One side of the cabinet is where the mains cable enters and the cooling air leaves. Design the panel that closes it.

The opening between legs and rails is 880 mm long and 228 mm high, and the panel is welded in all round, against tube of 1.2 mm wall. Measure from the opening's middle, seen from outside, with x toward the back of the machine and y up.

- An M20 cable gland sits at (380, −40).
- An air filter, 120 mm square, lies on the outer face at (−370, 0), beside the inverter inside. Four M4 screws on a 105 mm square hold it, and they can only be turned from outside. Its mat shows through a window 94 mm square.

Fingers must not pass when the filter is off. The hall is wiped wet. There is no load beyond handling. Sixty a year.

This is a flat 304 sheet, 880 by 228 mm, laser cut with all its openings in one go. At 1.2 mm it matches the tube walls, so the seam weld heats both alike, and it needs no paint.

The gland gets a 20.3 mm hole, a close fit on its M20 thread. The filter's screws can't be held from inside, so the four holes are 5.4 mm, for M4 clinch nuts pressed in before welding.

Behind the mat I cut nine slots, 92 by 6 mm, at 10 mm pitch. They cover 92 by 86 mm and so stay inside the 94 mm window. They open about 4,900 mm² to the air. The 4 mm bars between them keep the sheet in one piece, and a 6 mm slot stops a finger. One large hole would pass more air, but leave the cabinet open whenever the filter is changed.

The model, in FreeCAD:

```python
"""Service skin."""

import FreeCAD as App
import Part
from FreeCAD import Vector

DEPTH = 1000
CABINET_Z, DECK_Z, DECK_T = 80, 400, 2
LEG = 60
TOP_RAIL, BOTTOM_RAIL = 50, 40
SKIN = 1.2
BAY_Y = DEPTH - 2 * LEG
FRAME_TOP = DECK_Z - DECK_T
BAY_Z = (CABINET_Z + BOTTOM_RAIL, FRAME_TOP - TOP_RAIL)
BAY_H = BAY_Z[1] - BAY_Z[0]
FAN_HOLES = 105
MAINS_GLAND_AT, OUTLET_AT = (380, -40), (-370, 0)  # in the right side skin; the air leaves beside the inverter
CLINCH_HOLE = {3: 4.2, 4: 5.4, 5: 6.4, 6: 8.7}


def grid(dx, dy, x=0, y=0):
    return [(x + i * dx / 2, y + j * dy / 2) for i in (-1, 1) for j in (-1, 1)]


def circles(points, d):
    """Round holes through the skin."""
    return [Part.makeCylinder(d / 2, SKIN, Vector(x, y, 0)) for x, y in points]


def slot(x, y, length, width):
    r = width / 2
    h = length / 2 - r
    a, b = Vector(x - h, y - r, 0), Vector(x + h, y - r, 0)
    c, d = Vector(x + h, y + r, 0), Vector(x - h, y + r, 0)
    wire = Part.Wire([
        Part.LineSegment(a, b).toShape(),
        Part.Arc(b, Vector(x + h + r, y, 0), c).toShape(),
        Part.LineSegment(c, d).toShape(),
        Part.Arc(d, Vector(x - h - r, y, 0), a).toShape(),
    ])
    return Part.Face(wire).extrude(Vector(0, 0, SKIN))


def air_slots(at):
    """Through a skin, behind a filter."""
    x, y = at
    return [slot(x, y + 10 * i, 92, 6) for i in range(-4, 5)]


skin = Part.makeBox(BAY_Y, BAY_H, SKIN, Vector(-BAY_Y / 2, -BAY_H / 2, 0))
holes = circles([MAINS_GLAND_AT], 20.3)
holes += circles(grid(FAN_HOLES, FAN_HOLES, *OUTLET_AT), CLINCH_HOLE[4])
holes += air_slots(OUTLET_AT)

result = skin.cut(holes)
Part.show(result)
```
